- The soft core of a patient mattress on an X-ray table. A coated fabric cover, 1 mm thick, encloses it on all sides.
- Datum: the head rest's edge, on the table's centre line. A sheet-metal cover begins 2,312 mm further toward the foot.
- The table's board is 250 mm wide at the head rest, widens to 500 mm between 2 and 72 mm from the datum, and is joined by side frames 580 mm wide over all from 1,076 mm on.
- Accessory rails begin 308 mm from the centre line.
- Carries a patient of 340 kg, and 60 kg more in resuscitation, for hours.
- X-rays pass through it, so nothing in it may show in the image.
- 150 a year.

X-rays rule out frames, springs and fasteners, so the core is one piece of plain foam with even thickness. It is routed from a slab, which needs no mould.

The finished mattress is 2,308 mm long and leaves 2 mm at each end. Less the cover, the core measures 2,306 x 554 mm. It is 51 mm thick, or 53 mm when covered. The head end follows the board's taper, so the team can stand close to the patient's shoulders.

Beyond the taper, the core overhangs the 500 mm board by 27 mm on each side and gives the arms more room. That margin is unsupported until the side frames begin. The covered edge stays 30 mm inside the accessory rails. The upper edges are rounded at 10 mm, so the cover lies smooth and wipes clean. The foam's hardness for 340 kg is still to be settled by test.

The model, in build123d:

```python
"""Mattress. The head rest's edge lies at x = -2022, and x runs toward the foot; z is the height above the floor, with the board's top at 962."""

from functools import cache
from build123d import *

DRAFT = 1.5
TABLE_Z = (825, 962)
TOP_SHOULDER = (-2020, -1950)
HEAD_HALF = 125
MATTRESS_END, MATTRESS_HALF, MATTRESS_T, MATTRESS_EDGE = 288, 278, 53, 11
TICKING = 1


def outline(points, radius=0):
    with BuildSketch() as sketch:
        clockwise = sum(a[0] * b[1] - a[1] * b[0] for a, b in zip(points, [*points[1:], points[0]])) < 0
        Polygon(*(points[::-1] if clockwise else points), align=None)
        if radius:
            fillet(sketch.vertices(), radius)
    return sketch.sketch


def pan(sketch, plane, depth, edge, wall=0, draft=DRAFT):
    """A drafted body that stands on the plane, its far edge rounded; with wall, the room inside it."""
    with BuildPart() as body:
        with BuildSketch(plane):
            add(sketch)
            if wall:
                offset(amount=-wall)
        extrude(amount=depth - wall, taper=draft)
        fillet(body.faces().sort_by(Axis(plane.origin, plane.z_dir))[-1].edges(), edge - wall)
    return body.part


def body_plan(head, foot, half):
    neck, shoulder = TOP_SHOULDER
    side = [(head, HEAD_HALF)] * (head < neck) + [(neck, HEAD_HALF), (shoulder, half), (foot, half)]
    return outline(side + [(x, -y) for x, y in reversed(side)], 20)


@cache
def mattress_body(wall=0):
    return pan(body_plan(TOP_SHOULDER[0], MATTRESS_END, MATTRESS_HALF), Plane.XY.offset(TABLE_Z[1]), MATTRESS_T, MATTRESS_EDGE, wall, 0)


@cache
def make_mattress():
    with BuildPart() as mattress:
        add(mattress_body(TICKING))
        split(bisect_by=Plane.XY.offset(TABLE_Z[1] + TICKING))
    return mattress.part


result = make_mattress()
```
